About 0.4 kg of electronics slides in and out of an underwater vehicle's 104 mm bore housing on this tray. Datum: the rear flange's inner face and the tube's axis; sizes in mm, forward and to either side.
- The upper face lies on the axis.
- The rear flange has M3 threads at ±42.6, 15.5 above the axis.
- A camera frame stands 224 forward, with M3 threads at ±22, 13 above. Its 103 mm disc rides in the bore and carries the tray's front end.
- Boards on top are fixed at ±24.5 (48 and 106 forward), ±32 (117 and 173) and ±26 (184 and 214).
- Below hang two bus bars at ±8 (93 and 205), a fuse on the centre line (29 and 61), and six speed controllers, 17 × 32, stuck on, whose heat should be spread. A current sensor and a second fuse are stuck on beside the first.
- Leads come through the flange to both faces, and wires cross from face to face at both edges.

A flat carrier with upright ends is a sheet job: 1.5 mm 5052-H32, cut by laser with all its holes and folded up at both ends. The alloy bends well to the 1.5 mm inner radius and spreads the controllers' heat.

The tray is 94 mm wide. Spread over the 224 mm span, 0.4 kg bends it by about 0.3 mm. The folds rise 20 mm to reach the screw points; their top corners have a 4 mm radius, which keeps them about 2 mm off the bore.

At the rear, a notch 70 mm wide and 22 deep leaves two 12 mm ears for the screws and lets the leads pass above and below. The front lip is 60 mm wide. Six slots, 16 × 7 mm, take grommets where wires cross. The boards' holes are 4.2 mm for clinched standoffs.

CAD program (CadQuery, mm):

```python
"""Tray. The rear flange's inner face is at y = 144, and forward is -y; the tube's axis is at x = 0, z = 0."""

import cadquery as cq

SPIGOT = 22
HULL_Y = (-110, 166)
TRAY_T, TRAY_W, TRAY_Y, TRAY_NOTCH, TRAY_EAR, TRAY_UP, TRAY_LIP_W = 1.5, 94, (-80, HULL_Y[1] - SPIGOT), 122, 12, 20, 60
TRAY_SCREW = (42.6, 15.5)
LIP_SCREW = (22, 13)
COMPUTER_Y = 77
COMPUTER_HOLES = [(x, y) for x in (-24.5, 24.5) for y in (-39, 19)]
POWER_Y = -1
POWER_HOLES = [(x, y) for x in (-32, 32) for y in (-28, 28)]
MODEM_Y = -55
MODEM_HOLES = [(x, y) for x in (-26, 26) for y in (-15, 15)]
STANDOFFS = [(x, at + y) for at, holes in ((COMPUTER_Y, COMPUTER_HOLES), (POWER_Y, POWER_HOLES), (MODEM_Y, MODEM_HOLES)) for x, y in holes]
BUS_X = 8
BUS_Y = -5
BUS_HOLE = 56
FUSE_AT = (0, 99)
FUSE_HOLE = 16
CLEAR = {2: 2.4, 2.5: 2.9, 3: 3.4, 4: 4.5, 5: 5.5}

TRAY_TAPS = [(s * BUS_X, BUS_Y + e * BUS_HOLE) for s in (1, -1) for e in (1, -1)] + [(FUSE_AT[0], FUSE_AT[1] + e * FUSE_HOLE) for e in (1, -1)]
TRAY_WAYS = [(s * 40.5, y) for s in (1, -1) for y in (-26, 26, 80)]
TRAY_WAY, STANDOFF_D = (16, 7), 4.2


def trough(grow):
    """A block with its two lower cross edges rounded, open to the tray's top."""
    return (
        cq.Workplane("XY")
        .box(TRAY_W, TRAY_Y[1] - TRAY_Y[0] + 2 * grow, TRAY_UP + TRAY_T + grow, centered=(True, True, False))
        .edges("|X and <Z")
        .fillet(2 * TRAY_T + grow)
        .translate((0, sum(TRAY_Y) / 2, -TRAY_T - grow))
    )


tray = trough(0).cut(trough(-TRAY_T))

below = cq.Plane(origin=(0, 0, -TRAY_T))
notch = (
    cq.Workplane(below)
    .center(0, TRAY_NOTCH + 30)
    .rect(TRAY_W - 2 * TRAY_EAR, 60)
    .extrude(2 * TRAY_UP)
    .edges("|Z")
    .fillet(4)
)
lip_sides = (
    cq.Workplane(below)
    .pushPoints([(s * (TRAY_LIP_W / 2 + 15), TRAY_Y[0] + 6 - 10) for s in (1, -1)])
    .rect(30, 20)
    .extrude(2 * TRAY_UP)
    .edges("|Z")
    .fillet(1.5)
)
ways = cq.Workplane(below).pushPoints(TRAY_WAYS).slot2D(*TRAY_WAY, 90).extrude(2 * TRAY_UP)
standoffs = cq.Workplane(below).pushPoints(STANDOFFS).circle(STANDOFF_D / 2).extrude(2 * TRAY_UP)
taps = cq.Workplane(below).pushPoints(TRAY_TAPS).circle(CLEAR[3] / 2).extrude(2 * TRAY_UP)
tray = tray.cut(notch).cut(lip_sides).cut(ways).cut(standoffs).cut(taps)

tray = tray.edges("|Y and >Z").fillet(4)

for y, (x, z) in ((TRAY_Y[1], TRAY_SCREW), (TRAY_Y[0], LIP_SCREW)):
    tray = tray.cut(
        cq.Workplane("XZ", origin=(0, y, 0))
        .pushPoints([(s * x, z) for s in (1, -1)])
        .circle(CLEAR[3] / 2)
        .extrude(TRAY_T, both=True)
    )

result = tray
```
